In the base joint of a robot arm, a motor pinion (20 teeth, module 1.25, 20° pressure angle) drives the hollow input of a reducer at five to one, and this part takes the drive from one to the other. Take the top of the reducer's input flange as datum: the flange is 90 mm across and 7.7 mm thick, with six M5 threads on a 76 mm circle, the pinion's axis is 75 mm away, and its teeth span from 3 mm below the datum to 11 mm above. A fixed 40 mm cable tube passes up the middle, a 50 × 65 × 7 ball bearing sits from 13 to 20 mm above the datum to steady the input, and the housing's ceiling is at 15 mm outside that bearing. The pinion delivers up to 7.2 N m, in grease, and the input turns at about 760 rpm; 400 are needed a year.

Five to one on a 20-tooth pinion means 100 teeth, 127.5 mm over the tips. The tooth force is 7.2 N m / 12.5 mm = 576 N. On a 12 mm face that is 576 / (12 × 1.25) × 2.2 (form factor) ≈ 85 MPa at the root, so wear decides the material: 16MnCr5, turned, hobbed, case-hardened and ground.

The gear must run true with the reducer, so a ground 90 mm recess fits over the input flange. A 2 mm collar under the teeth makes this pilot 4 mm deep without thickening the whole disc. Six counterbored holes sink the M5 heads 5 mm into the face, below the ceiling.

Above the teeth, a 54 mm shoulder stops the bearing's inner ring, and a 50.025 mm seat holds it tight. The 43 mm bore clears the fixed tube by 1.5 mm all round and leaves 3.5 mm of wall under the bearing.

The part in FreeCAD (millimetres):

```python
"""Centre gear. z = 0 is the underside of the teeth, 2 mm below the top of the reducer's input flange; z points up."""

import math

import FreeCAD as App
import Part
from FreeCAD import Vector

CLEAR = {3: 3.4, 4: 4.5, 5: 5.5, 6: 6.6, 8: 9, 10: 11, 12: 13.5, 16: 18}  # clearance holes
SINK = {3: 6, 4: 8, 5: 10, 6: 11, 10: 17.5, 12: 20}  # counterbores
LEAD_IN = 0.5  # chamfer at the mouth of each seat
TIGHT = 0.025


def polar(radius, angle):
    return radius * math.cos(math.radians(angle)), radius * math.sin(math.radians(angle))


def circle(pcd, count, start=0):
    return [polar(pcd / 2, start + k * 360 / count) for k in range(count)]


def turned(*outline):
    """A body of revolution about z from (radius, height) points."""
    points = [Vector(r, 0, z) for r, z in outline]
    half = Part.Face(Part.makePolygon(points + points[:1]))
    return half.revolve(Vector(0, 0, 0), Vector(0, 0, 1), 360)


J1_INPUT_BORE = 43
J1_INPUT_FLANGE = 90
J1_GEAR_SPOTS = circle(76, 6)
MODULE, PRESSURE_ANGLE, BACKLASH = 1.25, 20, 0.08


def half_tooth(teeth, radius):
    """Half the angle that an involute tooth takes up at a radius, in radians."""
    pitch, alpha = MODULE * teeth / 2, math.radians(PRESSURE_ANGLE)
    there = math.acos(min(pitch * math.cos(alpha) / radius, 1))
    return (math.pi * MODULE / 2 - BACKLASH) / (2 * pitch) + math.tan(alpha) - alpha - math.tan(there) + there


def spur_outline(teeth):
    """An involute gear with a tooth on +x."""
    pitch = MODULE * teeth / 2
    root, tip = pitch - 1.25 * MODULE, pitch + MODULE
    middle = (root + tip) / 2

    def flank(k, side, radius):
        return Vector(*polar(radius, k * 360 / teeth + side * math.degrees(half_tooth(teeth, radius))), 0)

    edges = []
    for k in range(teeth):
        edges += [
            Part.Arc(*(flank(k, -1, r) for r in (root, middle, tip))).toShape(),
            Part.LineSegment(flank(k, -1, tip), flank(k, 1, tip)).toShape(),
            Part.Arc(*(flank(k, 1, r) for r in (tip, middle, root))).toShape(),
            Part.LineSegment(flank(k, 1, root), flank((k + 1) % teeth, -1, root)).toShape(),
        ]
    return Part.Face(Part.Wire(edges))


GEAR_BEARING = (50, 65, 7)
GEAR_TEETH = 100
GEAR_FACE = 12
GEAR_RECESS = 2
GEAR_COLLAR, GEAR_COLLAR_D = 2, 100  # under the teeth; it lengthens the pilot on the reducer's input
GEAR_SHOULDER, GEAR_SHOULDER_D = 15, 54


def centre_gear_outline():
    r = MODULE * (GEAR_TEETH + 2) / 2 + 1  # clear of the teeth
    hub, top = (GEAR_BEARING[0] + TIGHT) / 2, GEAR_SHOULDER + GEAR_BEARING[2]
    inner, recess = J1_INPUT_BORE / 2, J1_INPUT_FLANGE / 2
    outside = [(inner, top), (hub - LEAD_IN, top), (hub, top - LEAD_IN), (hub, GEAR_SHOULDER), (GEAR_SHOULDER_D / 2, GEAR_SHOULDER), (GEAR_SHOULDER_D / 2, GEAR_FACE), (r, GEAR_FACE), (r, 0)]
    collar = [(GEAR_COLLAR_D / 2 + GEAR_COLLAR, 0), (GEAR_COLLAR_D / 2, -GEAR_COLLAR)]
    inside = [(recess + LEAD_IN, -GEAR_COLLAR), (recess, LEAD_IN - GEAR_COLLAR), (recess, GEAR_RECESS), (inner, GEAR_RECESS)]
    return outside + collar + inside


def make_centre_gear():
    height = GEAR_SHOULDER + GEAR_BEARING[2]
    teeth = spur_outline(GEAR_TEETH).translated(Vector(0, 0, -height)).extrude(Vector(0, 0, 2 * height))
    gear = teeth.common(turned(*centre_gear_outline()))
    for x, y in J1_GEAR_SPOTS:
        gear = gear.cut(Part.makeCylinder(CLEAR[5] / 2, GEAR_FACE + 1, Vector(x, y, -0.5)))
        gear = gear.cut(Part.makeCylinder(SINK[5] / 2, 5 + 6, Vector(x, y, GEAR_FACE - 5)))
    return gear


result = make_centre_gear()
Part.show(result)
```
